- A thumb presses this button to free the sliding handle pivot of a pool cleaner. It sits on the end of a latch pin and moves with it.
- Pin: 8 mm stainless, knurled end, reaching 7 mm past the datum. The datum is the button's foot in the latched position; outward is positive.
- Guide: a round well, 14.2 mm at its mouth (+3 mm) and 14.0 mm at its floor (−4.2 mm). The floor stops the stroke.
- The well rides in a long slot, 21 mm wide, in the cleaner's side. The slot's rim stands at +3 to +14 mm, depending on the edge and on where the pivot is latched.
- A coil spring, 9.7 mm inside and 11.5 mm outside, pushes on the foot with about 7 N latched and 11 N pressed. The joint to the pin must hold that.
- The handle's leg sweeps past at +18 mm.
- Chlorinated water, grit and sun; 80,000 a year.

It slides in a wet well and grips a pin, so I mould it in acetal, which slides without grease and springs back after a press fit. Plain acetal chalks and cracks in the sun, and chlorine attacks the homopolymer sooner, so the grade must be a UV-stabilised copolymer.

The outside is 13.4 mm, 0.3 mm clear of the well's floor all round, so grit doesn't jam it. At 9.5 mm high it stands 6.5 mm out of the well when latched. Pressed home, 2.3 mm is still proud of the well, but the top then lies anywhere from 2 mm above the slot's rim to 9 mm below it. The thumb reaches the stop tip first, for which the slot's 21 mm is wide enough. The top edge is rounded by 1.5 mm.

The blind bore is 7 mm deep and 7.92 mm wide, 0.08 mm under the pin. That stretches the acetal by 1%, and the knurl helps it hold the spring's 11 N. A flared mouth starts the pin straight. Round the bore, the foot is wide enough for the whole ring of the spring.

The part in OpenSCAD (millimetres):

```openscad
// Latch button. Its foot, the brief's datum, lies at Z = 180 (BUTTON_Y), and +Z points outward.

$fn = 96;

DRAFT = 0.7;
LATCH_D = 8;
BUTTON_Y = 180;

button_d = 13.4;
button_h = 9.5;
edge_r = 1.5;
bore_r = LATCH_D / 2 - 0.04;
mouth_r = LATCH_D / 2 + 0.4;
mouth_h = 0.5;
bore_h = 7;

arc_steps = 24;

function slope(degrees = DRAFT) = tan(degrees);

// Centre of the rounding between the drafted side and the top.
edge_z = button_h - edge_r;
edge_x = button_d / 2 - edge_z * slope() - edge_r / cos(DRAFT);

module button() {
    rotate_extrude()
        polygon(concat(
            [[mouth_r, 0], [button_d / 2, 0]],
            [for (i = [0 : arc_steps])
                let (a = DRAFT + (90 - DRAFT) * i / arc_steps)
                [edge_x + edge_r * cos(a), edge_z + edge_r * sin(a)]],
            [[0, button_h], [0, bore_h], [bore_r, bore_h], [bore_r, mouth_h]]
        ));
}

translate([0, 0, BUTTON_Y])
    button();
```
